This double gear is the middle step in each wheel drive of a robot vacuum cleaner. It turns on a fixed steel pin, 2.0 mm in diameter, between two shoulders 8.4 mm apart. Heights are from the lower shoulder.

- Driven by: an acetal pinion, 12 teeth, module 0.5, shift +0.3, 16.5 mm away, height −0.4 to 3.6. The larger wheel on the same piece lies below, its top at −0.4.
- Drives: an acetal wheel, 42 teeth, module 0.7, shift −0.3, 19.6 mm away, height 4.3 to 8.0. Its hub, 10 mm in diameter, reaches down past this gear.

All teeth are 20 degrees. At peak this gear passes 0.133 N m; it runs at about 220 rpm in a closed case. Yearly need: 100,000.

The centre distances settle the teeth: 54 at module 0.5 and 14 at module 0.7, shifted opposite to their mates. The large wheel's tip radius is 13.85 mm, which passes the neighbour's hub with 0.75 mm to spare.

Both mates are acetal, so I mould this one in PA6; unlike plastics wear each other less. The small teeth carry 0.133 N m / 4.9 mm = 27 N. On 3.7 mm of face, with a form factor of 0.3, that is about 35 MPa at the root, bearable as a peak.

The wheel is 3 mm wide and the pinion 5 mm, 8 mm in all, which leaves 0.4 mm of end float. The wheel's top stays 1.1 mm below the 42-tooth wheel in the middle of that float.

The web is thinned by 0.6 mm from each side, to 1.8 mm, so that it cools more evenly with the rim. A hub of 12.5 mm stands just outside the pinion's teeth and takes the gate. The bore is 2.2 mm, to run freely.

CAD program (CadQuery, mm):

```python
"""Second gear."""

import math
import cadquery as cq

PIN_RUN = 2.2
FINE = 0.5
WHEEL_N = 54
SHIFT = 0.3
BACKLASH = 0.06
COARSE = 0.7
FINAL_PINION_N = 14
GEAR_W = 3


def sin(angle):
    return math.sin(math.radians(angle))


def cos(angle):
    return math.cos(math.radians(angle))


def tan(angle):
    return math.tan(math.radians(angle))


def polar(r, angle):
    return r * cos(angle), r * sin(angle)


def gear(module, teeth, shift, z, width):
    """Involute teeth; a pinion has a tooth on the X axis, a wheel a gap."""
    pitch_r, involute = module * teeth / 2, lambda a: math.tan(a) - a
    base, tip, root = pitch_r * cos(20), pitch_r + module * (1 + shift), pitch_r - module * (1.25 - shift)
    thick = (math.pi / 2 + 2 * shift * tan(20) - BACKLASH / module) / teeth + involute(math.radians(20))
    foot = max(base, root)
    middle = 0.6 * foot + 0.4 * tip

    def flank(k, r, way):
        half = math.degrees(thick - involute(math.acos(min(1, base / r))))
        return polar(r, (k + (shift < 0) / 2) * 360 / teeth + way * half)

    profile = cq.Workplane("XY", origin=(0, 0, z)).moveTo(*flank(-1, root, 1))
    for k in range(teeth):
        profile = profile.lineTo(*flank(k, root, -1))
        if foot > root:
            profile = profile.lineTo(*flank(k, foot, -1))
        profile = (
            profile.threePointArc(flank(k, middle, -1), flank(k, tip, -1))
            .lineTo(*flank(k, tip, 1))
            .threePointArc(flank(k, middle, 1), flank(k, foot, 1))
        )
        if foot > root:
            profile = profile.lineTo(*flank(k, root, 1))
    return profile.close().extrude(width)


def gear_wheel(z, hub_d=8):
    """The 54-tooth wheel, its web thinned from both sides."""
    wheel = gear(FINE, WHEEL_N, -SHIFT, z, GEAR_W)
    for face, way in ((z, 1), (z + GEAR_W, -1)):
        web = (
            cq.Workplane("XY", origin=(0, 0, face))
            .circle((FINE * WHEEL_N - 5) / 2)
            .circle(hub_d / 2)
            .extrude(way * 0.6)
        )
        wheel = wheel.cut(web)
    return wheel


cluster = gear_wheel(0, 12.5).union(gear(COARSE, FINAL_PINION_N, SHIFT, GEAR_W, 5))
cluster = cluster.cut(cq.Workplane("XY").circle(PIN_RUN / 2).extrude(GEAR_W + 5))

result = cluster
```
